This wheel turns a rotary table's spindle and also clamps its main bearing. Heights are measured tailwards from the bearing's inner ring (bore 90), which the wheel must press with 42 kN.

- Spindle: 86 mm flange ending at 13, then a 55.99 mm pilot to 38, where another bearing starts
- In the flange, on a 72 mm circle: six M6 threads and, midway between them, two opposite 6 mm dowel holes
- Worm: axis at 25.2, 63 mm from the spindle's; ZA, single start, right hand, module 1.75, 14.5 degrees, 21 mm pitch diameter
- A loose collar, 100 mm bore, 112 mm outside, 12 mm high, must turn between wheel and bearing

It runs in oil at 20 rpm and 30 N m, rarely 205 N m. Backlash must stay under 0.05 mm. The wheel must come off towards the tail without hammering. 600 a year.

The worm's size and distance leave a pitch diameter of 105 mm, so 60 teeth. At 205 N m they take 3,900 N, too much for tin bronze. The wheel is 41CrAlMo7, turned from tempered bar, with throated teeth that wrap the worm, lapped to 0.04 mm of backlash and then nitrided.

A 99.9 mm hub, 13.5 mm high, reaches the bearing ring and gives the collar 1.5 mm of end room. Its 87 mm bore clears the flange by 0.5 mm all round. The web's face lies at 13.5, also 0.5 mm off the flange, so the screws load only the ring.

The body is 22.5 mm wide, which holds the teeth and ends 2 mm short of the tail bearing. The screw heads therefore sink into counterbores 7 mm deep. Two M6 threads between the screw holes jack the wheel off against the flange.

The part in build123d (millimetres):

```python
"""Worm wheel. Z = 0 is its back face, on the tail side, and Z points to the bearing: the brief's heights are 36 - Z."""

from math import acos, atan2, cos, hypot, pi, radians, sin, sqrt, tan
from build123d import *

EDGE = 0.5  # usual chamfer
COLLAR_BORE = 100
COLLAR_PLAY = 0.1
WHEEL_D, WHEEL_W, MESH_H, BACK_CHAMFER, RIM_CHAMFER = 112, 22.5, 10.8, 0.4, 0.8  # MESH_H: from the back face to the worm's axis
TEETH, MODULE, PRESSURE_ANGLE, ROOT_FILLET = 60, 1.75, 14.5, 0.6
WORM_D, BACKLASH, CROWN = 21, 0.04, 0.005  # as lapped; the crown eases the teeth's ends, where the oil enters
WHEEL_BORE, HUB_BORE, HUB_H = 56, 87, 13.5  # the hub clamps the bearing's inner ring
HUB_D = COLLAR_BORE - COLLAR_PLAY
PITCH_R = TEETH * MODULE / 2
CENTRES = PITCH_R + WORM_D / 2
THROAT_R, ROOT_ARC_R = WORM_D / 2 - MODULE, WORM_D / 2 + 1.25 * MODULE
SCREW_N = 6
SCREW_PCD = 72
SCREW_M = 6
SCREW_CLEAR, COUNTERBORE_D, COUNTERBORE_H = 6.6, 11, 7
SCREW_SINK = 6.8
JACK_N, JACK_START = 2, 30  # M6 threads that jack the wheel off
DOWEL_N = 2
DOWEL_D = 6
DOWEL_ANGLE = 90
GAP_START = 3.5
HUB_TOP = WHEEL_W + HUB_H
RIM_LINE = [(HUB_D / 2 - EDGE, HUB_TOP), (HUB_D / 2, HUB_TOP - EDGE), (HUB_D / 2, WHEEL_W),
            (WHEEL_D / 2 - RIM_CHAMFER, WHEEL_W), (WHEEL_D / 2, WHEEL_W - RIM_CHAMFER),
            (WHEEL_D / 2, BACK_CHAMFER), (WHEEL_D / 2 - BACK_CHAMFER, 0)]
RECESS_LINE = [(HUB_BORE / 2 + EDGE, HUB_TOP), (HUB_BORE / 2, HUB_TOP - EDGE), (HUB_BORE / 2, WHEEL_W),
               (WHEEL_BORE / 2 + EDGE, WHEEL_W), (WHEEL_BORE / 2, WHEEL_W - EDGE), (WHEEL_BORE / 2, EDGE), (WHEEL_BORE / 2 + EDGE, 0)]


def half_thread(r):
    """Half the width of the thread that generates the teeth, r from its axis: the worm's, with the backlash and a rounded tip."""
    lean = radians(PRESSURE_ANGLE)
    straight = pi * MODULE / 4 + BACKLASH / 2 - (r - WORM_D / 2) * tan(lean)
    rise = min(ROOT_FILLET, max(ROOT_FILLET * sin(lean), r - ROOT_ARC_R + ROOT_FILLET))
    return straight + rise * tan(lean) - ROOT_FILLET / cos(lean) + sqrt(ROOT_FILLET**2 - rise**2)


def flank_point(r, z, side):
    """The tooth flank at radius r, z from the worm's axis: as far as the thread reaches while it rolls through the gap."""
    reach = acos(min(1, (CENTRES - sqrt(ROOT_ARC_R**2 - z**2)) / r))
    angles = []
    for roll in (reach * k / 100 for k in range(-100, 101)):
        to_worm = CENTRES - r * cos(roll)
        lead = MODULE / 2 * atan2(z, to_worm)
        half_gap = half_thread(hypot(to_worm, z)) + CROWN * (z / MESH_H) ** 2
        angles.append(roll + (side * half_gap + lead - r * sin(roll)) / PITCH_R)
    angle = max(angles) if side > 0 else min(angles)
    return Vector(r * cos(angle), r * sin(angle))


def tooth_gap():
    """One throated gap, lofted through its sections across the wheel's width."""
    steps = [k / 20 for k in range(21)]
    with BuildPart() as gap:
        for z in (ROOT_ARC_R * sin(radians(wrap)) for wrap in range(-60, 61, 6)):
            root = CENTRES - sqrt(ROOT_ARC_R**2 - z**2)
            radii = [root + (WHEEL_D / 2 + MODULE - root) * step**2 for step in steps]
            left, right = ([flank_point(r, z, side) for r in radii] for side in (-1, 1))
            with BuildSketch(Plane.XY.offset(MESH_H + z)):
                with BuildLine():
                    add([Edge.make_spline(flank, parameters=steps) for flank in (left, right)])
                    Line(left[0], right[0])
                    Line(left[-1], right[-1])
                make_face()
        loft()
    return gap.part


gap = tooth_gap()
with BuildPart() as wheel:
    with BuildSketch(Plane.XZ):
        Polygon(*RIM_LINE[::-1], *RECESS_LINE, align=None)
        with Locations((CENTRES, MESH_H)):
            Circle(THROAT_R, mode=Mode.SUBTRACT)
    revolve(axis=Axis.Z)
    # Screw holes, jacking threads and dowel holes
    for count, start, d in ((SCREW_N, 0, SCREW_CLEAR), (JACK_N, JACK_START, SCREW_M), (DOWEL_N, DOWEL_ANGLE, DOWEL_D)):
        with PolarLocations(SCREW_PCD / 2, count, start), Locations(Rot(180, 0, 0)):
            CounterBoreHole(d / 2, COUNTERBORE_D / 2, COUNTERBORE_H)
    with Locations((0, 0, COUNTERBORE_H)), PolarLocations(SCREW_PCD / 2, DOWEL_N, DOWEL_ANGLE):
        Cone(SCREW_SINK / 2, 0, SCREW_SINK / 2, align=(Align.CENTER, Align.CENTER, Align.MIN), mode=Mode.SUBTRACT)
    with PolarLocations(0, TEETH, GAP_START):
        add(gap, mode=Mode.SUBTRACT)

result = wheel.part
```
